- Upper part of a robot waiter's helmet, with the opening for its face; 60 a year.
- Datum: centre of the joint with the lower helmet, 1,264 mm above the floor. The joint's plane rises 31.5° to the rear.
- Lower helmet at the joint: an egg-shaped outline, 270 wide and 303 long, with a locating rim, 4 high and square to the joint, that stands inside the outline by 9.5 in front, 7.2 at the sides and 6.1 behind.
- Eyes: an upright lamp board, 128 x 46, its centre 56 ahead of the datum and 4 above it. Guests in front and well to either side must see it.
- A smoked screen, 2 mm thick, is fixed behind the opening.
- The whole robot may be 1,550 tall.
- Indoors; wiped, sometimes knocked.

A smooth, doubly curved shell in small numbers suits vacuum forming. I use ABS with a 3 mm wall.

The joint lies close to the helmet's widest line, and above it every section gets smaller, so the dome leaves its tool without undercuts. It rises about 128 mm square to the joint, less than half its width, so the sheet is not overstretched. Its top is 1,400 above the floor.

The wall leans inward over the lower part's rim. At the rim's top it leaves about 1 mm in front, 1.4 at the sides and 1.6 behind. The rim places the dome while it is bonded and forgives some variation in the formed wall, which may come out up to 0.7 mm too thick in front before it touches.

The face opening wraps round the front, so that the eyes show from the sides too. One straight cut from the front would slant badly through the wall at the cheeks. The opening is therefore routed in two halves, each along a line 50° off the front, and they meet in the middle. Its tips are rounded to 4.2 mm, which suits a cutter and starts no cracks.

CAD program (build123d, mm):

```python
"""Helmet dome. Above the crease, in its coordinates."""

import functools
import math
from build123d import *

WALL = 3  # formed shells
BOND = 0.1  # glue line
DRAFT = 2.5  # degrees by which front and rear fall away from the middle
SLOPE = 14
HELMET = [(-92, 1106, 112, 1157, 86, 2.1, 2.3, 4), (-114, 1120, 135, 1183, 110, 2.1, 2.3, 10), (-122, 1138, 145, 1212, 123, 2.1, 2.3, 13), (-122, 1160, 148, 1272, 132, 2.1, 2.3, 9),
          (-120, 1177, 145, 1328, 136, 2.1, 2.3, 2), (-117, 1185, 141, 1343, 135, 2.1, 2.3, 0), (-115, 1192, 133, 1349, 131, 2.1, 2.3, 0), (-113, 1212, 122, 1360, 127, 2.2, 2.2, 0),
          (-101, 1272, 100, 1377, 116, 2.3, 2.1, 0), (-86, 1334, 73, 1390, 89, 2.2, 2, 0), (-62, 1367, 53, 1396, 63, 2, 2, 0), (-29, 1389, 32, 1400, 34, 2, 2, 0), (-6, 1397, 12, 1400, 10, 2, 2, 0)]
CHIN_HALF, CHIN_BLEND = 32, 34
VISOR_UPPER = [(-76, 1335), (8, 1324), (64, 1301)]  # opening, seen from VISOR_VIEW off the front: across, z
VISOR_LOWER = [(64, 1301), (12, 1262), (-30, 1235), (-60, 1220), (-96, 1212)]
VISOR_VIEW, VISOR_TIP = 50, 4.2
NECK_TOP = Plane(Location((0, 30, 1151), (SLOPE, 0, 0)))
CREASE = Plane(Location((0, 12, 1264), (31.5, 0, 0)))  # of the helmet


def ring_point(row, turn):
    """A point on the +x half of a ring; turn runs from 0 in front to pi behind."""
    fy, fz, ry, rz, half, front, rear, jut = row
    c, s = math.cos(turn), math.sin(turn)
    n = (front * (1 + c) + rear * (1 - c)) / 2
    r = (abs(c) ** n + abs(s) ** n) ** (-1 / n)
    x, reach = half * r * s, Vector(0, fy - ry, fz - rz) / 2
    lean = math.tan(math.radians(DRAFT)) * x / reach.length
    chin = min(max((CHIN_HALF + CHIN_BLEND - x) / CHIN_BLEND, 0), 1) * (c > 0)
    return Vector(x, (fy + ry) / 2 - jut * chin**2 * (3 - 2 * chin), (fz + rz) / 2) + reach * (r * c * (1 - lean))


def row_at(rows, place):
    """The ring at a place between rows (1.5 lies midway from the second to the third), on curves that never overshoot."""
    steps = [max(math.dist(a[:2], b[:2]), math.dist(a[2:4], b[2:4]), abs(a[4] - b[4])) for a, b in zip(rows, rows[1:])]
    rates = [[(v - u) / h for u, v in zip(a, b)] for a, b, h in zip(rows, rows[1:], steps)]
    slopes = [rates[0], *([2 * p * q / (p + q) if p * q > 0 else 0 for p, q in zip(a, b)] for a, b in zip(rates, rates[1:])), rates[-1]]
    k = min(max(int(place), 0), len(steps) - 1)
    t, h = place - k, steps[k]
    return [(1 + 2 * t) * (1 - t) ** 2 * a + t * (1 - t) ** 2 * h * p + t * t * (3 - 2 * t) * b + t * t * (t - 1) * h * q for a, b, p, q in zip(rows[k], rows[k + 1], slopes[k], slopes[k + 1])]


def rings(rows, inset):
    """The rings of a sculpted body, as points, moved inward square to its surface by inset."""
    places = []
    for k, (a, b) in enumerate(zip(rows, rows[1:])):
        count = min(max(round(max(math.dist(a[:2], b[:2]), math.dist(a[2:4], b[2:4])) / 16), 3), 6)
        places += [k + i / count for i in range(count)]
    count, step, out = 32 if rows[0][7] else 18, 1e-3, []
    for place in [*places, len(rows) - 1]:
        before, here, after = (row_at(rows, place + d) for d in (-step, 0, step))
        points = []
        for turn in (math.pi * (i + 0.5) / count for i in range(count)):
            outward = (ring_point(here, turn + step) - ring_point(here, turn - step)).cross(ring_point(after, turn) - ring_point(before, turn))
            points.append(ring_point(here, turn) - outward.normalized() * inset)
        if place in (0, len(rows) - 1):  # the end rings stay flat
            normal = Vector(0, here[3] - here[1], here[0] - here[2]).normalized()
            level = sum(p.dot(normal) for p in points) / count
            points = [p + normal * (level - p.dot(normal)) for p in points]
        whole = points + [Vector(-p.X, p.Y, p.Z) for p in reversed(points)]
        out.append(whole[count * 5 // 3:] + whole[:count * 5 // 3])
    return out


def skin(rows, inset=0, frame=Plane.XY):
    """The smooth solid through the rows, in the coordinates of frame."""
    sections = [[frame.to_local_coords(p) for p in ring] for ring in rings(rows, inset)]
    return Solid.make_loft([Wire([Edge.make_spline(ring, periodic=True, parameters=list(range(len(ring) + 1)))]) for ring in sections])


def cos(angle):
    return math.cos(math.radians(angle))


def sin(angle):
    return math.sin(math.radians(angle))


def span(x, y, z):
    """A block between two values on each axis."""
    return Solid.make_box(x[1] - x[0], y[1] - y[0], z[1] - z[0], Plane((x[0], y[0], z[0])))


def helmet(inset, frame=NECK_TOP):
    return skin(HELMET, inset, frame)


VISOR_SIGHTS = [Plane((0, 0, 0), (cos(VISOR_VIEW), side * sin(VISOR_VIEW), 0), (side * sin(VISOR_VIEW), -cos(VISOR_VIEW), 0)) for side in (1, -1)]


@functools.cache
def visor_openings():
    """The left and the right half of the opening, each as seen from its side; they overlap in the middle."""
    with BuildSketch() as opening:
        with BuildLine():
            ThreePointArc(*VISOR_UPPER)
            ThreePointArc(*VISOR_LOWER[:3])
            ThreePointArc(*VISOR_LOWER[2:])
            Line(VISOR_LOWER[-1], VISOR_UPPER[0])
        make_face()
        corners = opening.vertices().sort_by(Axis.X)
        fillet([corners[0], corners[1], corners[-1]], VISOR_TIP)
    return opening.sketch, opening.sketch.mirror(Plane.YZ)


with BuildPart() as dome:
    add(helmet(0, CREASE))
    add(span((-200, 200), (-250, 250), (BOND, 250)), mode=Mode.INTERSECT)
    add(helmet(WALL, CREASE), mode=Mode.SUBTRACT)
    for sight, opening in zip(VISOR_SIGHTS, visor_openings()):
        add(Solid.extrude(CREASE.location.inverse() * sight.offset(20).location * opening.face(), (CREASE.location.inverse() * sight.location).z_axis.direction * 150), mode=Mode.SUBTRACT)

result = dome.part
```
